At the bottom of a measuring machine's vertical ram hangs a bought probe head. This part joins the two, and the head must come off with one key.

Datum: the ram's axis at its lower end. The ram is an 80 mm square tube with 10 mm walls and can be threaded or pinned in its end face. The head has a plain shank, 17.98 mm in diameter and 20 mm long, with a cable leaving its top into the hollow ram. The head's flat shoulder bears on the underside of this part.

The head weighs 0.7 kg and may carry 0.2 kg more. It turns about the axis with 0.45 N m. After the part is removed and refitted, the probe must return to its place. At the top stop it rises into a window 84 mm square. 100 a year.

One milled plate of 6061 does the job, 80 x 80 x 15 mm, dyed black. It matches the ram, so it enters the 84 mm window with 2 mm all round.

An 18 mm bore takes the shank with 0.02 mm of play. The shank stands 5 mm proud inside the ram, and its cable goes straight up. An M8 set screw from the rear, at mid-thickness, clamps it; 3.5 mm of metal stays above and below the thread. Holding 0.45 N m at 9 mm radius takes only 50 N of friction.

Four M5 screws at ±33 mm go up into the ram's corners, where the metal is thickest. Their heads sink 6 mm, leaving the underside flat for the head's shoulder. Two 4 mm dowels at x ±35 mm, in reamed blind holes, bring the foot back to its place after removal.

The model, in build123d:

```python
"""Ram foot. The origin is on the ram's axis at the foot's underside, 15 mm below the ram's lower end; z points up, y to the rear."""

import math
from build123d import *

UP = (0, 0, 1)
DOWN = (0, 0, -1)
BACK = (0, 1, 0)
BOTH = (-1, 1)
ON_BASE = (Align.CENTER, Align.CENTER, Align.MIN)
CUT = Mode.SUBTRACT
CLEAR = {3: 3.4, 4: 4.5, 5: 5.5, 6: 6.6, 8: 9, 10: 11}
COUNTERBORE = {3: 6, 4: 8, 5: 10, 6: 11, 8: 15, 10: 18}
DOWEL, SMALL_DOWEL, LEAD_IN = (6, 20), (4, 12), 0.5  # ISO 2338
DRILL_POINT = math.tan(math.radians(20))
RAM_X, RAM_Y = 582, 720
RAM_Z = 1535
RAM_L = 1020
RAM_HALF = 40
RAM_WALL = 10
RAM_BOLT = 33
RAM_FOOT_T = 15
SHANK_D = 18


def frame(origin, z=UP, x=None):
    return Location(Plane(origin, x_dir=x, z_dir=z))


def seats(base, normal, points):
    """Where screws bear: z points out of the face."""
    return [base * frame(p, normal) for p in points]


def within(place, many):
    return [place.inverse() * s for s in many]


def sunk(many, depth):
    return [s * Pos(0, 0, -depth) for s in many]


FLIP = Rot(180, 0, 0)
RAM = Pos(RAM_X, RAM_Y, RAM_Z)
HEAD = RAM * Pos(0, 0, -RAM_FOOT_T)
HERE = Location()
RAM_FOOT_SCREWS = seats(RAM, DOWN, [(a * RAM_BOLT, b * RAM_BOLT, 6 - RAM_FOOT_T) for a in BOTH for b in BOTH])
RAM_CAP = RAM * Pos(0, 0, RAM_L)
SHANK_SCREW_L = 30
SHANK_SCREW = HEAD * frame((0, SHANK_D / 2 + SHANK_SCREW_L, RAM_FOOT_T / 2), BACK)
RAM_DOWELS = [end * Pos(s * (RAM_HALF - RAM_WALL / 2), 0, 0) for end in (RAM * FLIP, RAM_CAP) for s in BOTH]


def pin(d, z0, z1, at=(HERE,), mode=Mode.ADD):
    with Locations(*sunk(at, -z0)):
        Cylinder(d / 2, z1 - z0, align=ON_BASE, mode=mode)


def outline(points, radius=0):
    """A closed outline; a third number is that corner's radius."""
    with BuildSketch() as sketch:
        Polygon(*[p[:2] for p in points], align=None)
        for p in points:
            if r := (p[2] if len(p) > 2 else radius):
                fillet(sketch.vertices().sort_by_distance((p[0], p[1], 0))[0], r)
    return sketch.sketch


def oblong(x, y, radius=0):
    return outline([(x[0], y[0]), (x[1], y[0]), (x[1], y[1]), (x[0], y[1])], radius)


def span(half):
    return -half, half


def prism(sketch, ends, plane=Plane.XY, mode=Mode.ADD):
    extrude(plane.offset(ends[0]) * sketch, ends[1] - ends[0], dir=plane.z_dir, mode=mode)


def turned(profile, mode=Mode.ADD):
    """Revolves (radius, z) corners about z."""
    revolve(Plane.XZ * outline(profile), Axis.Z, mode=mode)


def holes(at, profile):
    with BuildPart() as cutter:
        turned([(0, profile[0][1]), *profile] + ([(0, profile[-1][1])] if profile[-1][0] else []))
    with Locations(*at):
        add(cutter.part, mode=CUT)


def through(at, d, depth, above=0):
    holes(at, [(d / 2, above), (d / 2, -depth)])


def counterbored(at, m, grip, above):
    holes(at, [(COUNTERBORE[m] / 2, above), (COUNTERBORE[m] / 2, 0), (CLEAR[m] / 2, 0), (CLEAR[m] / 2, -grip)])


def reamed(at, wall=None, dowel=DOWEL):
    """An H7 hole with a lead-in for half a dowel; blind, unless it passes a wall."""
    r, depth = dowel[0] / 2, wall or dowel[1] / 2 + 2
    holes(at, [(r + LEAD_IN, 0), (r, -LEAD_IN), (r, -depth)] + ([] if wall else [(0, -depth - r * DRILL_POINT)]))


def facing(places):
    return [place * FLIP for place in places]


with BuildPart() as part:
    prism(oblong(span(RAM_HALF), span(RAM_HALF), 2), (0, RAM_FOOT_T))
    pin(SHANK_D, 0, RAM_FOOT_T, mode=CUT)  # takes the probe head's plain shank
    counterbored(within(HEAD, RAM_FOOT_SCREWS), 5, RAM_FOOT_T, 6)
    reamed(within(HEAD, facing(RAM_DOWELS[:2])), dowel=SMALL_DOWEL)
    through(within(HEAD, [SHANK_SCREW]), 8, SHANK_SCREW_L + 2, RAM_HALF)

result = part.part
```
